This piece ends a robot's forearm tube and carries the first wrist joint, which must come off with hand tools. z = 0 is the joint's face, positive into the tube; 0° is at the locking screw.
- Joint: register Ø54, 7.5 deep, mouth chamfered 1.3. Eight M3 hexagon screws wait in it on Ø63 at ±36, ±72, ±108, ±146°, with Ø6 washers. They are tightened to 1.3 N m from the side with a spanner 4 mm thick.
- Locking screw: M3, radial, at z −4, its tip at radius 24.
- Tube: Ø75, bore Ø70.6 for 19 mm, end face at z 9.8; M3 cross screw at z 15.8, 180°.
- A rubber ring, 6.5 wide, later closes the spanner's gap on Ø71.5, squeezed to 5.8.
- Wires pass through the middle.
- Torque: 28 N m, briefly 50.
- 2,500 a year.

Because the screws already stand in the joint, I let the plate pass over their heads. Each hole is a keyhole: 6.9 mm wide for the washer, then a 3.4 mm slot along 13° of arc. The piece goes on and is twisted home, and the locking screw drops into a 3.1 mm hole in the pilot.

The plate is 3.2 mm thick. Behind it is a 4.6 mm groove, room for the washer and a 4 mm spanner. At 1.3 N m each screw pulls about 2.2 kN on the part of its washer outside the slot, roughly 14 mm². That is 160 MPa, hence 7075-T6.

An 18 mm spigot is bonded into the tube with a 0.06 mm glue line. Its area is about 4,000 mm², so 50 N m of twist is 0.36 MPa in the glue; the cross screw backs it.

All of this is round, so it is turned from tube, and only the keyholes are milled. The Ø46 bore leaves a 4 mm neck and passes the wires.

CAD program (CadQuery, mm):

```python
"""Forearm end."""

from math import cos, radians, sin
import cadquery as cq

r, port_r = 37.5, 37.1
align = 4
coupling_circle, coupling_pitch = 31.5, 36
keyhole, twist, pilot_r, align_screw = 6.9, 13, 27, 12
pilot = 7
PLATE_RIM = 2
KEYHOLE_PLATE = 3.2
ROOT_FILLET = 1
ALIGN_HOLE = 3.1
KEY_SHIFT = 2
SPANNER_ROOM = 4.6  # over a keyhole plate: the washer and an open spanner 4 thick
RING_WALL = 1.6
RING_PLAY = 0.15
TWIST_PLAY = 0.09
shoulder_r = r - RING_WALL - RING_PLAY
# The two screws farthest from the alignment screw stand closer together, so that a coupling shuts one way round only.
one_side = [*range(coupling_pitch, 180 - coupling_pitch, coupling_pitch), 180 - coupling_pitch + KEY_SHIFT]
coupling_angles = one_side + [360 - a for a in one_side[::-1]]
FOREARM_SEAT = 70.6
GLUE_LINE = 0.06
END_SPIGOT = 18
END_COLLAR = 2
END_BORE = 46
END_LENGTH = KEYHOLE_PLATE + SPANNER_ROOM + END_COLLAR
LOCK_SCREW = 6  # the tube's M3 cross screw, from the tube's wrist end; the joint's locking screw is align_screw
SHANK_HOLE = 3.4


def polar(r, a):
    return (r * cos(radians(a)), r * sin(radians(a)))


def forearm_end_body():
    """Bonded into the tube; its keyhole plate takes the first wrist joint"""
    bore, spigot, top, end = END_BORE / 2, FOREARM_SEAT / 2 - GLUE_LINE, END_LENGTH + END_SPIGOT, -pilot
    collar = END_LENGTH - END_COLLAR
    plug = pilot_r - TWIST_PLAY / 2
    return (
        cq.Workplane("XZ")
        .moveTo(bore + 0.5, end)
        .lineTo(plug - 0.5, end)
        .lineTo(plug, end + 0.5)
        .lineTo(plug, -ROOT_FILLET)
        .tangentArcPoint((ROOT_FILLET, ROOT_FILLET))
        # Both roots are filleted, and the rim's rebate takes the sealing ring.
        .lineTo(r - 0.3, 0)
        .lineTo(r, 0.3)
        .lineTo(r, PLATE_RIM)
        .lineTo(shoulder_r, PLATE_RIM)
        .lineTo(shoulder_r, KEYHOLE_PLATE)
        .lineTo(pilot_r + ROOT_FILLET, KEYHOLE_PLATE)
        .tangentArcPoint((-ROOT_FILLET, ROOT_FILLET))
        .lineTo(pilot_r, collar - ROOT_FILLET)
        .tangentArcPoint((ROOT_FILLET, ROOT_FILLET))
        .lineTo(r, collar)
        .lineTo(r, END_LENGTH)
        .lineTo(spigot, END_LENGTH)
        .lineTo(spigot, top - 1)
        .lineTo(spigot - 0.5, top)
        .lineTo(30.5, top)
        .lineTo(30.5, END_LENGTH + 2)
        .lineTo(bore, END_LENGTH + 2)
        .lineTo(bore, end + 0.5)
        .close()
        .revolve(360, (0, 0, 0), (0, 1, 0))
    )


def keyhole_cutter():
    """Each screw's head passes the wide end; the flange is then twisted until the shank sits in the narrow one."""
    inner, outer = coupling_circle - SHANK_HOLE / 2, coupling_circle + SHANK_HOLE / 2
    slot = (
        cq.Workplane("XY")
        .moveTo(inner, 0)
        .threePointArc((coupling_circle, -SHANK_HOLE / 2), (outer, 0))
        .threePointArc(polar(outer, twist / 2), polar(outer, twist))
        .lineTo(*polar(inner, twist))
        .threePointArc(polar(inner, twist / 2), (inner, 0))
        .close()
        .extrude(KEYHOLE_PLATE)
    )
    wide_end = cq.Workplane("XY").moveTo(*polar(coupling_circle, twist)).circle(keyhole / 2).extrude(KEYHOLE_PLATE)
    return slot.union(wide_end)


part = forearm_end_body()

cutter = keyhole_cutter()
for a in coupling_angles:
    part = part.cut(cutter.rotate((0, 0, 0), (0, 0, 1), a))

# The alignment screw enters its hole only when the coupling is twisted home, and keeps it there.
wall = port_r - 1 - pilot_r
part = part.cut(
    cq.Workplane("YZ", origin=(pilot_r, 0, -align)).circle(ALIGN_HOLE / 2).extrude(-(align_screw - wall + 2))
)
part = part.cut(
    cq.Workplane("YZ", origin=(-FOREARM_SEAT / 2, 0, END_LENGTH + LOCK_SCREW)).circle(3 / 2).extrude(6)
)

result = part
```
